Wanted: the outside half of a toy robot's right leg, from hip to ankle. All sizes in mm, from the leg's vertical seam outward, above the floor, and ahead of or behind the hip.
- The foot turns on a 6 mm stub at height 26, its tip 27.7 outward. It rocks ±10°, is up to 39.5 high, reaches 24.9 outward where the leg covers it, and runs out ahead and behind.
- Two loose steel rods end 1 outward, at height 84, 10 behind, and at height 75, in line with the hip. They must not work outward.
- The robot's thumb hangs 13.9 outward at height 83.
- The leg swings ±10° on the hip, at height 84, with 0.2 of end play each way. The torso's underside is above it, at height 95.3.
- Inner half: a screw hole 6.6 deep at 12.8 ahead, height 83.5, and screw tubes with 4.75 sockets at 19.8 ahead, height 43.2, and 18.2 behind, height 45.5.
- Indoor toy, handled daily; 100,000 a year.

Thigh, knee and shin are one ABS moulding, since nothing bends between hip and ankle. The skin is about 1.6 mm thick, with a band, a shin strip and a knee pad raised by 0.8 mm.

At the thumb's height the thigh is held to 13.3 mm. That leaves the thumb 0.6 mm, and still 0.4 mm when the leg shifts 0.2 mm outward on its hip. A thigh of 13.8 mm would leave only 0.1 mm before that shift, and the two could rub. The hollow follows the skin in, so the wall stays 1.6 mm thick there. Lower down the leg flares to about 28 mm, so the foot fits inside it. The hem hangs to 9.6 mm above the floor beside the ankle and rises steeply ahead and behind, which frees the foot to rock. A round cap over the ankle hides a 6.3 mm bearing for the stub.

Two posts stand 0.3 and 0.4 mm off the rods' ends and trap them without rubbing.

The shin's two bosses pass the seam by 1 mm into the inner half's sockets and so locate the halves. The thigh's screw goes in from this side, through a lug 2.4 mm thick at the foot of a scoop. All hollows open to the seam or straight outward, so the mould needs no slides.

The model, in build123d:

```python
"""Right leg outer, lying on its seam: Z runs outward from the seam, Y up from the floor and X ahead of the hip.

It is built as the left leg's, with X running behind the hip, and mirrored at the end.
"""

import math
from functools import cache
from build123d import *

def rect(x0, x1, y0, y1, *radius):
    return [(x, y, *radius) for x, y in ((x0, y0), (x1, y0), (x1, y1), (x0, y1))]


WALL = 1.6
DRAFT = 0.6  # degrees, on bosses and ribs
SKIN_DRAFT = 2  # degrees, where a skin leaves its parting line
RELIEF, BEVEL = 0.8, 0.6  # height of the raised panels, and half the width of a sloping edge where a call gives none; this leg's panels take 0.9
PLAY = 0.15  # a side, in moulded running fits
SCREW = 2.3
PILOT = 1.85
CLEAR = 2.6
BOSS = 4.6
SPIGOT = 1  # a boss enters its tube by this, and so locates the halves
LEG_X = 37.5
HIP_Y = 84
ANKLE_Y = 26
LINK_OFFSET, HIP_ROD_L = 10, 77
ROCKER_Y = 75
FRICTION_RING = (4.5, 1.5)
LEG = [(94.6, 4.5, 7.6, 4), (93.5, 7.7, 8.1, 8.5), (90, 11.5, 8.2, 13.7), (83, 13.3, 8.2, 16.5), (75, 13.4, 8.2, 16), (70, 12.2, 8.2, 14.7), (69, 13.6, 9.2, 15.6),
       (64.2, 14.9, 16.3, 17.2), (59, 14.9, 16.5, 17.5), (55.7, 14, 16, 16.8), (54.8, 15.2, 17, 17.8), (47, 21, 22.6, 22.2), (36, 25.7, 26.4, 26.4), (22, 27.9, 27.9, 29.3), (7, 27.3, 27.3, 29.5)]  # the 13.3 at height 83 clears the thumb
LEG_ROOM = [(93, 3.5, 6, 3.5), (92, 6.3, 6.5, 7.4), (89, 10.2, 6.6, 12.4), (83, 11.7, 6.6, 14.9), (75, 11.8, 6.6, 14.4), (69.2, 10.6, 6.6, 13), (67.8, 12.2, 8, 14.2),
            (63.3, 13.3, 14.6, 15.6), (59, 13.3, 14.9, 15.9), (54.9, 12.4, 14.3, 15.1), (53.6, 14.1, 15.8, 16.6), (46.2, 19.6, 21.2, 20.8), (35.6, 24.1, 24.8, 24.9), (22, 26.3, 26.3, 27.7), (5, 25.7, 25.7, 27.9)]
LEG_CREASES = (5, 6, 7, 9, 10)
LEG_FULL, THIGH_FLAT = {40: 0.74, 30: 0.8, 0: 0.88}, 0.9  # fullness above each height
LEG_HEM = [(-40, 42.8), (-27, 34.4, 8), (-22.8, 23, 25), (-17, 13.5, 15), (-8, 9.3, 12), (7, 9.3, 12), (15.5, 15, 15), (20.5, 29, 25), (23.5, 40, 6), (40, 49), (40, 0), (-40, 0)]
LEG_BAND = [(-40, 66), (-19.5, 43.6, 12), (-17, 30, 25), (-12, 17, 12), (0, 13, 12), (11, 18, 12), (15.8, 36, 25), (18, 49.5, 5), (40, 59), (40, 0), (-40, 0)]
SHIN_STRIP = [(-5, 53, 2), (5, 53, 2), (8, 33), (-8, 33)]
KNEE_PAD = rect(-8.5, 8.5, 57, 68, 4.5)
ANKLE_CAP = [(0, 22), (13, 22), (12, 28.7, 1.5), (8, 29.7), (7.4, 30.3, 0.5), (0, 30.7)]
ANKLE_STUB, ANKLE_SEAT = 6, 25
THIGH_SCREW, THIGH_LUG, THIGH_MEETS = (-12.8, 83.5), 9.4, 2.4
SHIN_SCREWS = [(-19.8, 43.2), (18.2, 45.5)]


def tan(degrees):
    return math.tan(math.radians(degrees))


def around(points):
    """Each point of a closed outline with its two neighbours."""
    return zip(points[-1:] + points[:-1], points, points[1:] + points[:1])


def outward(points):
    """Gives the outward normal to a direction along the outline."""
    turn = math.copysign(1, sum(b[0] * c[1] - b[1] * c[0] for _, b, c in around(points)))
    return lambda way: Vector(way.Y, -way.X) * turn


def outline_edges(points, z=0.0, grow=0.0):
    """The lines and arcs of an outline at height z, moved outward by grow."""
    normal, ends, edges = outward(points), [], []
    for (a, b, c), point in zip(around([Vector(p[0], p[1], z) for p in points]), points):
        u, v = (b - a).normalized(), (c - b).normalized()
        mitre = (normal(u) + normal(v)) / (1 + u.dot(v))
        corner, convex = b + mitre * grow, math.copysign(1, normal(v).dot(u))
        radius = max(point[2] + grow * convex, 0.1) if len(point) > 2 else 0
        run = radius * tan(u.get_angle(v) / 2)
        ends.append((corner - u * run, corner - (mitre - mitre.normalized()) * radius * convex, corner + v * run))
    for _, here, following in around(ends):
        if (here[2] - here[0]).length > 1e-6:
            edges.append(Edge.make_three_point_arc(*here))
        edges.append(Edge.make_line(here[2], following[0]))
    return edges


def outline(points, z=0.0, grow=0.0):
    return Wire(outline_edges(points, z, grow))


def slab(points, z0, z1, draft=0.0, grow=0.0):
    """An outline drawn from z0 to z1; it widens on the way by the draft angle."""
    if not draft:
        return Solid.extrude(Face(outline(points, z0, grow)), (0, 0, z1 - z0))
    return Solid.make_loft([outline(points, z0, grow), outline(points, z1, grow + abs(z1 - z0) * tan(draft))], ruled=True)


def rod(at, d, z0, z1, draft=0.0):
    """A pin or hole of diameter d at z0; it widens toward z1 by the draft angle."""
    base, length = Plane((at[0], at[1], z0), x_dir=(1, 0, 0), z_dir=(0, 0, z1 - z0)), abs(z1 - z0)
    return Solid.make_cone(d / 2, d / 2 + length * tan(draft), length, base) if draft else Solid.make_cylinder(d / 2, length, base)


def turned(profile):
    """A profile (radius, z) turned about Z."""
    return Solid.revolve(Face(Plane.XZ * outline(profile)), 360, Axis.Z)


def above(z, reach=300):
    return slab(rect(-reach, reach, -reach, reach), z, z + reach)


def sewn(nets, rims):
    """The solid inside cubic patches (nets of 4 x 4 points), closed by flat faces (rims: lists of Bezier spans)."""
    span = lambda points: Edge.make_bezier(*points) if len(points) > 2 else Edge.make_line(*points)
    return Solid(Shell([Face.make_bezier_surface(net) for net in nets] + [Face(Wire([span(s) for s in rim])) for rim in rims]))


def arched(rows, creases, grow=0.0):
    """A smooth skin through arches across X: rows of (y, height, half span, fullness), top first, creased at the rows named."""
    rows = [(y + grow * (i == 0), h + grow, d + grow, k) for i, (y, h, d, k) in enumerate(rows)]
    steps = [[q - p for p, q in zip(a, b)] for a, b in zip(rows, rows[1:])]
    lengths = [math.hypot(*step[:3]) for step in steps]

    def handle(row, span):
        if row in creases or row in (0, len(steps)):
            return [s / 3 for s in steps[span]]
        rates = zip((s / lengths[row - 1] for s in steps[row - 1]), (s / lengths[row] for s in steps[row]))
        return [2 * p * q / (p + q) * lengths[span] / 3 if p * q > 0 else 0 for p, q in rates]

    def arch(row, side):
        y, h, d, k = row
        return [Vector(side * x, y - z * tan(1), z) for x, z in ((d, 0), (d - k * h * tan(SKIN_DRAFT), k * h), (k * d, h), (0, h))]

    nets = {side: [] for side in (1, -1)}
    for i, (a, b) in enumerate(zip(rows, rows[1:])):
        guides = a, [p + s for p, s in zip(a, handle(i, i))], [p - s for p, s in zip(b, handle(i + 1, i))], b
        for side in nets:
            nets[side].append([arch(row, side) for row in guides])
    chords = [[arch(row, side)[0] for side in nets] for row in (rows[0], rows[-1])]
    caps = [[arch(row, 1), arch(row, -1), chord] for row, chord in zip((rows[0], rows[-1]), chords)]
    base = [[line[0] for line in net] for net in nets[1] + nets[-1]] + chords
    return sewn(nets[1] + nets[-1], [*caps, base])


def one(shapes):
    """The solids of a boolean's result, as one shape."""
    solids = [s for shape in (shapes if isinstance(shapes, list) else [shapes]) for s in shape.solids()]
    return solids[0] if len(solids) == 1 else Compound(solids)


def common(shape, *tools):
    """What of the shape lies in any of the tools."""
    return one(shape.intersect(tools[0] if len(tools) == 1 else one(tools[0].fuse(*tools[1:]))))


def height_of(skin, x, y):
    return max((point.Z for point, _ in skin.find_intersection_points(Axis((x, y, 0), (0, 0, 1)))), default=0)


def bevelled(points, foot, top, rise, bevel=BEVEL, flank=0.6):
    """A block over an outline. Its sides slope from the skin foot to rise above the skin top, down to a share (flank) of their height."""
    crown = max(corner.Z for corner in foot.vertices())
    level = lambda skin, p: max(height_of(skin, p.X, p.Y), flank * crown)

    def ring(grow, height):
        lines = [edge.positions([k / n for k in range(n + 1)]) for edge in outline_edges(points, 0, grow) for n in [2 + int(edge.length / 3)]]
        return [Edge.make_spline([Vector(p.X, p.Y, height(p)) for p in line], parameters=list(range(len(line)))) for line in lines]

    draft = math.copysign(0.3, bevel)
    rings = [ring(bevel + draft, lambda p: -2), ring(bevel, lambda p: level(foot, p) - 0.4),
             ring(-bevel, lambda p: level(top, p) + rise + 0.4), ring(-bevel - draft, lambda p: crown + 5)]
    sides = [Face.make_surface_from_curves(a, b) for low, high in zip(rings, rings[1:]) for a, b in zip(low, high)]
    return Solid(Shell(sides + [Face(Wire(rings[0])), Face(Wire(rings[-1]))]))


def within(skin, features):
    """Bosses and ribs, cut off where they leave the skin; they may reach past the parting face."""
    return one(one(features[0].fuse(*features[1:]) if features[1:] else features[0]).cut(one(above(0).cut(skin))))


def boss(at, tip, root=50):
    return rod(at, BOSS, tip, root, DRAFT)


def pilot(at, tip, depth):
    """A boss's pilot hole with its lead-in; a negative depth goes toward -Z."""
    way = math.copysign(1, depth)
    return Pos(*at, tip) * turned([(0, -way), (SCREW / 2, -way), (SCREW / 2, 0), (PILOT / 2, way * 0.3), (PILOT / 2 - abs(depth) * tan(DRAFT), depth), (0, depth)])


def bore(d, z0, z1, draft=0.0, lead=0.15):
    """A hole with a lead-in at z0; it narrows toward z1 by the draft angle."""
    way = math.copysign(1, z1 - z0)
    return turned([(0, z0 - way), (d / 2 + lead, z0 - way), (d / 2 + lead, z0), (d / 2, z0 + way * 2 * lead), (d / 2 - abs(z1 - z0) * tan(draft), z1), (0, z1)])


@cache
def leg_skin(inner, grow=0.0, room=False):
    """The outside of a leg half, or its hollow."""
    full = lambda y: THIGH_FLAT if inner and y > 68.5 else next(k for height, k in LEG_FULL.items() if y > height)
    return arched([(y, heights[inner], depth, full(y)) for y, *heights, depth in (LEG_ROOM if room else LEG)], LEG_CREASES, grow)


def ankle_room(grow=0.0):
    return rod((0, ANKLE_Y), 17.4 + 2 * grow, 28.1 + grow, 20, 2)


def leg_half(inner):
    ankle, raised = (0, ANKLE_Y), leg_skin(inner, RELIEF)
    with BuildPart() as half:
        add(leg_skin(inner))
        add(common(raised, *[bevelled(points, leg_skin(inner), raised, 0, 0.9, 0) for points in [LEG_BAND, SHIN_STRIP] + [KNEE_PAD] * (not inner)]))
        add(Pos(*ankle) * turned(ANKLE_CAP))
        add([leg_skin(inner, room=True), ankle_room(), slab(LEG_HEM, -1, 35, DRAFT)], mode=Mode.SUBTRACT)
        add(rod(ankle, ANKLE_STUB + 3, ANKLE_SEAT, 28.8, DRAFT))  # the ankle's bearing
        add(Pos(*ankle) * bore(ANKLE_STUB + 2 * PLAY, ANKLE_SEAT, 28), mode=Mode.SUBTRACT)
    return half.part


def thigh_scoop(grow=0.0):
    return rod(THIGH_SCREW, THIGH_LUG - 1.4 + 2 * grow, THIGH_MEETS - grow, 20, 2)


@cache
def make_left_leg_outer():
    clip = leg_skin(False, WALL / 2, room=True)
    rod_stops = [rod(at, 3.4, HIP_ROD_L / 2 - LEG_X + gap, 20, DRAFT) for at, gap in (((LINK_OFFSET, HIP_Y), 0.3), ((0, ROCKER_Y), 0.4))]
    with BuildPart() as half:
        add(leg_half(False))
        add(rod(THIGH_SCREW, THIGH_LUG, 0, THIGH_MEETS))
        add(within(clip, [rod(THIGH_SCREW, THIGH_LUG + 1.4, 0, 20, 2), *rod_stops, *[boss(at, -SPIGOT) for at in SHIN_SCREWS]]))
        add([thigh_scoop(), rod(THIGH_SCREW, CLEAR, -1, 5), *[pilot(at, -SPIGOT, 8.5) for at in SHIN_SCREWS]], mode=Mode.SUBTRACT)
    return half.part


def o_ring(inside, cord):
    with BuildPart() as ring:
        Torus((inside + cord) / 2, cord / 2)
    return ring.part


ring = o_ring(*FRICTION_RING)
part = make_left_leg_outer()

result = part.mirror(Plane.YZ)
```
